Some 8,000 variable pumps a year each need one piston that pushes the tilting swashplate flat when oil is let in behind it. Distances run along its bore from the outer end.

- Bore: honed iron, 24 mm, from 38.4 to 75; outside it a 28.5 mm chamber, through which the piston is fitted
- Rest stop: a flat plug face at 16
- Zero-flow stop: the step at 38.4, where the control oil also enters
- Swashplate: a nitrided iron nose of 24 mm radius, touching at 92.2 at rest and 108.6 when flat, 0.6 mm to one side of the axis and then 2.1 mm to the other
- Push: 4.2 kN at 250 bar pump pressure, 5.3 kN at the 315 bar peak
- Damping: 2 to 3 l/min must escape to the case with 94 bar behind the piston
- Little leakage along the bore, in mineral oil at up to 80 °C

Both stops and the swashplate's nose set the lengths. From plug to nose is 76.2 mm, and the stroke is 108.6 - 92.2 = 16.4 mm. A 6 mm thick collar at the rear then meets the step just as the plate comes flat.

I turn it from 16MnCr5, carburise it and grind the shank to 23.97 mm, which leaves 0.03 mm in the bore and needs no ring. A relief in front of the collar gives the grinding wheel run-out and lets the collar sit flat on the step. The hard case also serves the flat tip: 4.2 kN on a line 17.5 mm long against the 24 mm radius gives near 570 MPa.

The piston is hollow, to lead oil to a 0.8 mm bleed near the tip, which always lies out in the case. At 94 bar it passes 0.6 x 0.5 mm² x 147 m/s, about 2.7 l/min. The tip narrows to 18 mm, so that fine drilling is only 5 mm long. At rest the plug covers the hollow's mouth, so a 4 mm cross hole lets the oil in.

The part in FreeCAD (millimetres):

```python
"""Control piston.

It is drawn with z from the tip, which touches the swashplate, back to the collar's rear face: against the brief's distances.
Those start at CONTROL_END, which like PIVOT is placed in the pump: x along the shaft from the mounting face, z up from its axis.
"""

import math
import FreeCAD as App
import Part
from FreeCAD import Vector


def sin(degrees):
    return math.sin(math.radians(degrees))


def cos(degrees):
    return math.cos(math.radians(degrees))


def about_y(vector, degrees):
    return App.Rotation(Y, degrees).multVec(vector)


X, Y, Z = Vector(1, 0, 0), Vector(0, 1, 0), Vector(0, 0, 1)
DRILL_POINT = 0.3  # height of a 118 degree point, in diameters
LARGE_PLUG_LENGTH = 16
BLEED_D = 0.8
TILT = 17.5
CROWN_X = 68  # where the plane of the pumping pistons' ball ends meets the shaft's axis at full stroke
SLIPPER_H = 9
OFFSET = 5  # the swashplate's pivot lies above the pumping pistons' thrust, which so tilts the plate back to rest against its bearings' friction
PIVOT = X * CROWN_X + about_y(Z * OFFSET, TILT / 2)
JOURNAL_AT = about_y(Z * OFFSET, -TILT / 2)
ARM_H = 49
NOSE_R = 24
NOSE = Vector(-SLIPPER_H - NOSE_R, 0, ARM_H)
CONTROL_END, CONTROL_SLOPE = Vector(162, 0, 92), 18
CONTROL_WAY = Vector(-cos(CONTROL_SLOPE), 0, -sin(CONTROL_SLOPE))
CONTROL_D, CONTROL_COLLAR, CONTROL_TIP, CONTROL_HOLLOW = 23.97, (27.5, 6), (18, 11), (14, 52)
CONTROL_PILOT_D, BLEED_AT = 8, 7.5  # the hollow's narrow end, and the bleed's distance from the tip
CONTROL_RELIEF, CONTROL_CROSS_HOLE = 0.6, (4, 11)  # hole: diameter, and its distance from the rear end


def control_reach(tilt):
    """How far the piston's tip lies from the bore's outer end, at a tilt of the swashplate."""
    return (PIVOT + about_y(NOSE - JOURNAL_AT, tilt) - CONTROL_END).dot(CONTROL_WAY) - NOSE_R


CONTROL_L = round(control_reach(TILT) - LARGE_PLUG_LENGTH, 2)


def drilled(at, along, d, depth):
    """The room that a drilling takes."""
    bore = Part.makeCylinder(d / 2, depth + 1, at - along, along)
    point = Part.makeCone(d / 2, 0, DRILL_POINT * d, at + along * depth, along)
    return bore.fuse(point)


def control_piston_section():
    """Tip, shank, grinding relief and collar."""
    r, tip, collar, out = CONTROL_D / 2, CONTROL_TIP[0] / 2, CONTROL_L - CONTROL_COLLAR[1], CONTROL_COLLAR[0] / 2
    relief = r - CONTROL_RELIEF
    corners = [(r, collar), (out, collar), (out, CONTROL_L), (0, CONTROL_L), (0, 0),
               (tip, 0), (tip, CONTROL_TIP[1] - 2), (r, CONTROL_TIP[1] + 2), (r, collar - 3),
               (relief, collar - 1.5), (relief, collar - CONTROL_RELIEF)]
    points = [Vector(x, 0, z) for x, z in corners]
    middle = Vector(r - CONTROL_RELIEF * cos(45), 0, collar - CONTROL_RELIEF + CONTROL_RELIEF * sin(45))
    arc = Part.Arc(points[-1], middle, points[0]).toShape()
    return Part.Face(Part.Wire(Part.makePolygon(points).Edges + [arc]))


CONTROL_PILOT = (Z * CONTROL_L, Z * -1, CONTROL_PILOT_D, CONTROL_L - BLEED_AT + 1)
BLEED = (Vector(0, CONTROL_TIP[0] / 2, BLEED_AT), Y * -1, BLEED_D, (CONTROL_TIP[0] - CONTROL_PILOT_D) / 2 + 0.5)

piston = control_piston_section().revolve(Vector(0, 0, 0), Z, 360)
piston = piston.cut(drilled(Z * CONTROL_L, Z * -1, *CONTROL_HOLLOW))
piston = piston.cut(drilled(*CONTROL_PILOT))
piston = piston.cut(drilled(*BLEED))
cross_hole = Part.makeCylinder(CONTROL_CROSS_HOLE[0] / 2, 2 * CONTROL_D,
                               Vector(0, -CONTROL_D, CONTROL_L - CONTROL_CROSS_HOLE[1]), Y)
piston = piston.cut(cross_hole)

result = piston.removeSplitter()
Part.show(result)
```
